- Carries the front or rear edge of the deck in the frame of a wheeled laboratory coater.
- Datum: the frame's outer left corner at deck height; x to the right, z up.
- Left post: steel tube 38 x 38 x 2, x 0 to 38. Its top is cut at 45°, from (0, 0) to (38, -38).
- Right post: tube of the same section that runs on upward; its left face is at x 605.
- A 38 x 38 cross rail meets the left corner from the frame's inside.
- The deck lies on z 0. Two tabs for its screws, 40 long and 4.8 thick, join the rail's inner side at x 120 and 560.
- Below, a door or panel fills an opening whose top edge is at z -38.
- Deck, reactor and hanging parts weigh about 40 kg. Assume that one rail takes all 400 N at its middle.
- Room air, with some spilt water.
- 80 a year.

The rail has to bridge 567 mm between two posts and stay within 38 mm of height, because the door opening starts there. I use the posts' own section, S235 square tube 38 x 38 x 2, sawn and welded in. With 400 N at the middle the bending moment is 400 x 567 / 4 = 57 Nm. Over a section modulus of about 3160 mm³ that gives 18 MPa, which is low for this steel.

The two ends differ because the posts do. The left post stops at deck height, so that end is mitred at 45° and the joint leaves no open tube end. The right post runs on upward, so that end is cut square and closes against its wall. The length is therefore 605 mm along the top and 567 mm along the underside. The rail is powder coated with the welded frame, against spilt water.

The part in FreeCAD (millimetres):

```python
"""Deck rail, drawn upside down: its top, under the deck, is z = 0, and z points down."""

import FreeCAD as App
import Part
from FreeCAD import Vector

BAY_W = 605
TUBE, TUBE_WALL, TUBE_R = 38, 2, 3


def prism(points, wide):
    """An outline in x and z, extruded evenly to both sides."""
    corners = [Vector(x, -wide / 2, z) for x, z in points]
    outline = Part.Face(Part.makePolygon(corners + corners[:1]))
    return outline.extrude(Vector(0, wide, 0))


def rounded_bar(length, size, r):
    """Square bar along x, centred on the tube's axis, with its long edges rounded."""
    bar = Part.makeBox(length, size, size, Vector(0, -size / 2, (TUBE - size) / 2))
    return bar.makeFillet(r, [e for e in bar.Edges if e.BoundBox.XLength > length / 2])


def frame_tube(length, mitres=2):
    """Square tube along x with its outer face on z = 0, mitred at its start or at both ends."""
    tube = rounded_bar(length, TUBE, TUBE_R)
    tube = tube.cut(rounded_bar(length, TUBE - 2 * TUBE_WALL, TUBE_R - TUBE_WALL))
    for end, way in ((0, 1), (length, -1))[:mitres]:
        tube = tube.cut(prism([(end, 0), (end + way * TUBE, TUBE), (end, TUBE)], 2 * TUBE))
    return tube


rail = frame_tube(BAY_W, mitres=1)

result = rail
Part.show(result)
```
